- Closes the back of a small gearbox, carries the motor and takes the spindle's push, 800 N at peak.
- Datum: joint plane z = 0, rearward negative; spindle axis x = y = 0, the 10 mm spindle sliding through.
- Motor: 36 mm can, axis at (0, -23.5), front face at z = -13.5, pilot 10 mm, two M3 screws 9 mm either side, put in from the joint side.
- Thrust bush: body 14 x 6, flange 20 x 1 with its back at z = -1. Guide bush: 12 x 6 from z = -7.5.
- Layshaft bush 6 x 4 at (-5.4, -14.85) from z = -8, with a 14.8 mm wheel in front of it.
- Output gear: 26.8 mm across its tips, turning on the spindle's axis with its back at z = 0. Motor's pinion: 7.2 mm, from z = -8 to -3.
- Housing: M4 screws at (±12, 12) from behind, (0, -33.5) from the front; 3 x 8 dowels, fixed here, at (11.5, -14) and (-9.5, -30.5).
- A stop on the spindle lands at z = -17.
- 5,000 a year, dry rooms.

Every bearing seat, the motor's pilot and its screw holes can be reached from the joint face. The A380 die casting is therefore machined in one set-up, which keeps the gear centres true to each other.

- The motor is screwed to a floor 2.5 mm thick; walls of 1.7 mm rise from it round the gears. The room for the layshaft's wheel thins the outer wall to 1.4 mm, and leaves only 0.8 mm to the thrust bush's seat, just below the seat's chamfer.
- A boss tapering from 18.8 to 16.4 mm reaches back to the stop face. Three ribs, 2.2 mm thick, tie it to the 4 mm flange.
- The motor's can rises to 5.5 mm below the spindle's axis. The boss is hollowed to 36.5 mm there, and the spindle's way is left open toward the motor.
- The motor hides the lower screw from behind. That screw comes from the front into a blind M4 hole, tapped 8.7 mm deep.
- Dowel holes are 2.98 mm for a press fit and 6 mm deep.

The model, in CadQuery:

```python
"""Gear cover."""

from math import acos, atan2, cos, hypot, pi, radians, sin, sqrt, tan
import cadquery as cq

MOTOR_DROP = 23.5  # from the spindle's axis down to the motor's
SCREW_AT, CORNER_R, BELLY_R = 12, 4, 14.5
PLATE_T = 4
DRAFT, CORE_DRAFT, BLEND = 1.5, 3, 0.5
TOP_SCREWS = [(-SCREW_AT, SCREW_AT), (SCREW_AT, SCREW_AT)]
LOW_SCREW = (0, -33.5)  # enters from the housing's side
DOWELS = [(11.5, -14), (-9.5, -30.5)]
DOWEL_D = 3
DOWEL_HOLE_L = 6
M4_CLEAR = 4.5
M4_CORE = 3.3
M4_TAPPED = 8.7
M4_DRILLED = 9.9
SPINDLE_WAY, MOUTH_D, MOUTH_L = 11, 11.8, 1.5
LEAD_IN = 0.3
MODULE, PINION_TEETH, WHEEL_TEETH, LAY_TEETH, GEAR_TEETH = 0.4, 15, 36, 13, 65
SHIFT = 0.5
FAST_CENTRES = MODULE * (PINION_TEETH + WHEEL_TEETH) / 2
SLOW_CENTRES = MODULE * ((LAY_TEETH + GEAR_TEETH) / 2 + SHIFT)
LAY_DROP = (SLOW_CENTRES**2 - FAST_CENTRES**2 + MOTOR_DROP**2) / (2 * MOTOR_DROP)
LAY_AT = (-sqrt(SLOW_CENTRES**2 - LAY_DROP**2), -LAY_DROP)
MOTOR_AT = (0, -MOTOR_DROP)
GEAR_Z = 0
PRESS = 0.02
BUSH_D = 14
BUSH_WALL = 1
BUSH_SEAT_L, SPOT_D, SPOT_DEPTH = 6.5, 20.5, 0.3
REAR_SEAT_Z = GEAR_Z - BUSH_WALL
GUIDE_D = 12
GUIDE_L = 6
LAY_BUSH_D = 6
LAY_VENT_D = 4
LAY_REAR_Z, LAY_REAR_L = -8, 4
GEAR_ROOM_D = 28
SEAT_Z, ROOF_R = -13.5, 22.5
BOSS_Z, BOSS_ROOT_D, BOSS_END_D, BOSS_GAP_W = -17, 18.8, 16.4, 7
RIB_ANGLES, RIB_T, RIB_REACH, RIB_TOE, RIB_Z = (20, 90, 160), 2.2, 15.2, 0.9, -12.5
COVER_WALL, COVER_FLOOR_Z, WHEEL_ROOM_D, HUB_D, DOWEL_BOSS_D = 1.7, -11, 16.2, 20, 5.6
M3_CLEAR = 3.4
MOTOR_D = 36
PILOT_D = 10
MOTOR_SCREWS = [(-9, 0), (9, 0)]


def slope(angle):
    return tan(radians(angle))


def round_body(*steps):
    """A solid about z through steps (diameter, z): a boss, a core, a drilled and chamfered hole."""
    ends = [(0, z) for d, z in (steps[-1], steps[0]) if d]
    points = [(d / 2, z) for d, z in steps] + ends
    return cq.Workplane("XZ").polyline(points).close().revolve(360, (0, 0, 0), (0, 1, 0))


def round_core(*steps):
    """A round body whose far edge is blended."""
    return round_body(*steps).faces("<Z").edges().fillet(BLEND)


def inner_edges(part, z):
    """Where ribs and bosses stand on the face at z."""
    face = part.faces("|Z").filter(lambda f: abs(f.Center().z - z) < 0.01).val()
    return [edge for wire in face.innerWires() for edge in wire.Edges()]


def seat(d, mouth, end, lead_in=LEAD_IN):
    """A bore from mouth to end, with its lead-in chamfer."""
    way = 1 if end > mouth else -1
    return round_body((d + 2 * lead_in, mouth), (d, mouth + way * lead_in), (d, end))


def carrier_seats(spot, way):
    """From the spot face for the thrust bush outward: its seat, chamfered for the flange's bend, then the guide's."""
    step = spot + way * BUSH_SEAT_L
    return round_body(
        (SPOT_D, spot - way * BUSH_WALL),
        (SPOT_D, spot),
        (BUSH_D + 2 * BUSH_WALL, spot),
        (BUSH_D, spot + way * BUSH_WALL),
        (BUSH_D, step),
        (GUIDE_D + 2 * LEAD_IN, step),
        (GUIDE_D, step + way * LEAD_IN),
        (GUIDE_D, step + way * GUIDE_L),
    )


def spindle_way(mouth, way):
    """The spindle's way into a casting from outside, with its cast lead-in."""
    return round_body((MOUTH_D, mouth), (SPINDLE_WAY, mouth + way * MOUTH_L), (SPINDLE_WAY, mouth + way * GUIDE_L))


def blind_m4(way):
    """A blind M4 hole from z = 0."""
    point = M4_DRILLED + M4_CORE / 2 * slope(20)
    return round_body((4, 0), (4, way * M4_TAPPED), (M4_CORE, way * M4_TAPPED), (M4_CORE, way * M4_DRILLED), (0, way * point))


def drafted(outline, height, angle, edge=0, z=0):
    """An outline drawn up (or down) from z with draft, its far edge rounded."""
    body = cq.Workplane("XY", origin=(0, 0, z)).placeSketch(outline).extrude(abs(height), taper=angle)
    if edge:
        body = body.faces(">Z").edges().fillet(edge)
    if height < 0:
        body = body.mirror("XY", (0, 0, z))
    return body


def gearbox_outline(inset=0, roof=0):
    """The flange: two screw corners above, a half round about the motor below; roof cuts it down to the motor seat."""
    rise = SCREW_AT + MOTOR_DROP
    side = atan2(rise, SCREW_AT) - acos((BELLY_R - CORNER_R) / hypot(rise, SCREW_AT))
    corner, belly = CORNER_R - inset, BELLY_R - inset
    middle = (side + pi / 2) / 2
    top = (SCREW_AT, SCREW_AT + corner)
    bend = (SCREW_AT + corner * cos(middle), SCREW_AT + corner * sin(middle))
    upper = (SCREW_AT + corner * cos(side), SCREW_AT + corner * sin(side))
    lower = (belly * cos(side), belly * sin(side) - MOTOR_DROP)
    left_top, left_bend, left_upper, left_lower = [(-x, y) for x, y in (top, bend, upper, lower)]
    wire = (
        cq.Workplane("XY")
        .moveTo(*lower)
        .lineTo(*upper)
        .threePointArc(bend, top)
        .lineTo(*left_top)
        .threePointArc(left_bend, left_upper)
        .lineTo(*left_lower)
        .threePointArc((0, -MOTOR_DROP - belly), lower)
        .wire()
        .val()
    )
    outline = cq.Sketch().face(wire)
    if roof:
        outline = outline.push([MOTOR_AT]).circle(roof - inset, mode="i").reset().clean()
        outline = outline.vertices(">Y").fillet(1.2).reset()
    return outline


def cover_rib():
    """A gusset between the cover's boss and its plate, along +x, with rounded edges."""
    inner = BOSS_END_D / 2 - 1
    fall = (RIB_Z + PLATE_T) * (RIB_REACH - inner) / (RIB_REACH - BOSS_END_D / 2)
    root = RIB_T / 2
    crest = root + (BOSS_Z + PLATE_T) * slope(2)
    section = (
        cq.Workplane("YZ")
        .polyline([(-root, -PLATE_T), (root, -PLATE_T), (crest, BOSS_Z), (-crest, BOSS_Z)])
        .close()
        .extrude(2 * RIB_REACH)
    )
    return (
        cq.Workplane("XZ")
        .polyline([(inner, -PLATE_T), (inner, fall - PLATE_T), (RIB_REACH - 0.1, -PLATE_T - RIB_TOE), (RIB_REACH, -PLATE_T)])
        .close()
        .extrude(RIB_T, both=True)
        .intersect(section)
        .edges()
        .filter(lambda e: e.Center().z < -PLATE_T - 0.1 and e.Center().x > inner + 0.1)
        .fillet(BLEND)
    )


def on_boss(edge):
    """Whether an edge is where a rib meets the side of the boss."""
    c = edge.Center()
    return SEAT_Z < c.z < -PLATE_T - 0.1 and c.y > 1 and hypot(c.x, c.y) < BOSS_ROOT_D / 2 + 0.5


def cover_shell():
    """The gear cover as the die shapes it, without holes."""
    room = (
        gearbox_outline(inset=COVER_WALL, roof=ROOF_R)
        .circle(HUB_D / 2, mode="s")
        .push([LOW_SCREW])
        .circle(CORNER_R, mode="s")
        .reset()
        .push(DOWELS)
        .circle(DOWEL_BOSS_D / 2, mode="s")
        .reset()
        .clean()
        .vertices()
        .fillet(1)
        .reset()
    )
    cover = round_body((BOSS_ROOT_D, -PLATE_T), (BOSS_END_D, BOSS_Z)).faces("<Z").edges().fillet(BLEND)
    # the boss is hollowed under its end for the motor
    cover = cover.cut(round_body((MOTOR_D + 0.5, SEAT_Z), (MOTOR_D + 0.9, BOSS_Z)).translate((*MOTOR_AT, 0)))
    cover = cover.union(drafted(gearbox_outline(), -PLATE_T, DRAFT))
    rib = cover_rib()
    for angle in RIB_ANGLES:
        cover = cover.union(rib.rotate((0, 0, 0), (0, 0, 1), angle))
    rib_edges = cover.edges().filter(on_boss).vals()
    cover = cover.newObject([*rib_edges, *inner_edges(cover, -PLATE_T)]).fillet(BLEND)
    cover = cover.union(
        drafted(gearbox_outline(PLATE_T * slope(DRAFT), ROOF_R), SEAT_Z + PLATE_T, DRAFT, edge=BLEND, z=-PLATE_T)
    )
    # rooms for the first stage and the output gear
    wheel_room = round_core((WHEEL_ROOM_D, 0), (WHEEL_ROOM_D + 2 * LAY_REAR_Z * slope(CORE_DRAFT), LAY_REAR_Z))
    lay_boss = round_body((LAY_BUSH_D + 3.6, COVER_FLOOR_Z), (LAY_BUSH_D + 3.2, LAY_REAR_Z))
    return (
        cover.cut(drafted(room, COVER_FLOOR_Z, DRAFT, edge=BLEND))
        .cut(wheel_room.translate((*LAY_AT, 0)))
        .union(lay_boss.translate((*LAY_AT, 0)))
        .cut(round_core((GEAR_ROOM_D, 0), (GEAR_ROOM_D - 0.5, REAR_SEAT_Z + SPOT_DEPTH)))
    )


def spindle_mouth():
    """The spindle's way through the cover's boss, open toward the motor."""
    gap = cq.Sketch().push([(0, -BOSS_END_D / 4)]).rect(BOSS_GAP_W, BOSS_END_D / 2).reset()
    return drafted(gap, SEAT_Z - BOSS_Z, CORE_DRAFT, z=BOSS_Z)


cover = (
    cover_shell()
    .cut(spindle_mouth())
    .cut(carrier_seats(REAR_SEAT_Z, -1))
    .cut(spindle_way(BOSS_Z, 1))
    .cut(seat(LAY_BUSH_D, LAY_REAR_Z, LAY_REAR_Z - LAY_REAR_L).translate((*LAY_AT, 0)))
    .copyWorkplane(cq.Workplane("XY"))
    .pushPoints([LAY_AT])
    .circle(LAY_VENT_D / 2)
    .cutBlind(SEAT_Z)
)
# the motor's pilot and screws
cover = (
    cover.copyWorkplane(cq.Workplane("XY", origin=(*MOTOR_AT, COVER_FLOOR_Z)))
    .pushPoints([(0, 0)])
    .circle(PILOT_D / 2)
    .cutBlind(SEAT_Z - COVER_FLOOR_Z)
    .pushPoints(MOTOR_SCREWS)
    .circle(M3_CLEAR / 2)
    .cutBlind(SEAT_Z - COVER_FLOOR_Z)
)
cover = (
    cover.copyWorkplane(cq.Workplane("XY"))
    .pushPoints(TOP_SCREWS)
    .circle(M4_CLEAR / 2)
    .cutBlind(-PLATE_T)
    .cut(blind_m4(-1).translate((*LOW_SCREW, 0)))
)
for x, y in DOWELS:
    cover = cover.cut(seat(DOWEL_D - PRESS, 0, -DOWEL_HOLE_L).translate((x, y, 0)))  # the bought dowel is at size

result = cover
```
